- One of seven upright fins that hang from a disc and mesh with six from below, forming the waist hinge of a posed figure.
- Datum: the hinge axis at the figure's middle. x runs along it, y front to back, z up.
- This fin's mid-plane is at x = 40 (its twin's at -40). The neighbouring fins' faces are at x = 34.75 and 45.25 and must not be touched.
- A 20 mm sleeve passes through it on the axis and turns in it.
- Above: the disc, 144 mm across and 12 thick, underside at z = 57. It may be cut into.
- Below: a fixed plate with its top at z = -68. The hinge bends 31 degrees each way.
- Load: a share of about 180 N of upper body. Other fins do the braking.
- Two a year; heated, dry halls.

Since this fin only guides, it must run clear. Faced to 9.5 mm, it has 0.5 mm on each side in its 10.5 mm gap. Birch plywood keeps it flat, and the router cuts profile, hole and tenons.

It is a plain rectangle, 112 mm from front to back. At its outer face, 44.75 mm off centre, the disc is still 56.4 mm deep each way, so the fin's 56 stays under the rim. The foot is at z = -30. Its corners lie √(56² + 30²) = 63.5 mm from the axis, so they pass the plate below at any angle.

The hole is 20.5 mm for the 20 mm sleeve. Two tenons, 20 wide and 9 deep, stand 36 mm in front of and behind the axis and hold the fin square in the disc. A 0.6 mm lead-in on both faces helps thirteen fins find their gaps.

The part in FreeCAD (millimetres):

```python
"""Waist third fin, drawn lying flat: x here is the brief's y, y is its z, and z is its x less 35. The hinge axis is at x = y = 0."""

import FreeCAD as App
import Part
from FreeCAD import Vector

PLY = 10
INSIDE_R = 3.5
LEAD_IN = 0.6
RUN = 0.5  # the gap on each face of a leaf, and a sleeve's play in its hole, on the diameter
SLEEVE_D = 20
SLEEVE_HOLE = SLEEVE_D + RUN
FIN_TENON = 20
WAIST_TENON_Y = 36
KEY_DEPTH = 9
WAIST_TOP = 57
UPPER_FIN_HALF = (71, 67, 56, 32)
UPPER_FIN_FOOT = -30


def line(a, b):
    return Part.LineSegment(a, b).toShape()


def necked_tenon(u, root, width, depth):
    """On a leaf's edge that lies that far above its bolt. The cutter's reliefs are in its flanks, where the mortise hides them."""
    z = RUN / 2
    left, right = u - width / 2, u + width / 2
    middle, neck, tip = root + INSIDE_R, root + 2 * INSIDE_R, root + depth
    return [
        Part.Arc(Vector(right, root, z), Vector(right - INSIDE_R, middle, z), Vector(right, neck, z)).toShape(),
        line(Vector(right, neck, z), Vector(right, tip, z)),
        line(Vector(right, tip, z), Vector(left, tip, z)),
        line(Vector(left, tip, z), Vector(left, neck, z)),
        Part.Arc(Vector(left, neck, z), Vector(left + INSIDE_R, middle, z), Vector(left, root, z)).toShape(),
    ]


def rooted_leaf(half, foot, root, spread, depth=KEY_DEPTH):
    z = RUN / 2
    edges = [
        line(Vector(-half, root, z), Vector(-half, foot, z)),
        line(Vector(-half, foot, z), Vector(half, foot, z)),
        line(Vector(half, foot, z), Vector(half, root, z)),
    ]
    start = half
    for y in (spread, -spread):
        edges.append(line(Vector(start, root, z), Vector(y + FIN_TENON / 2, root, z)))
        edges += necked_tenon(y, root, FIN_TENON, depth)
        start = y - FIN_TENON / 2
    edges.append(line(Vector(start, root, z), Vector(-half, root, z)))
    return Part.Face(Part.Wire(edges)).extrude(Vector(0, 0, PLY - RUN))


def finish_leaf(leaf, hole):
    """The hole for bolt or sleeve, and the lead-in on both sides of the hole and the rim."""
    leaf = leaf.cut(Part.makeCylinder(hole / 2, PLY))
    flat_edges = [e for e in leaf.Edges if e.BoundBox.ZLength < 0.01]
    return leaf.makeChamfer(LEAD_IN, flat_edges)


half = UPPER_FIN_HALF[2]
hole = SLEEVE_HOLE

result = finish_leaf(rooted_leaf(half, UPPER_FIN_FOOT, WAIST_TOP, WAIST_TENON_Y), hole)
Part.show(result)
```
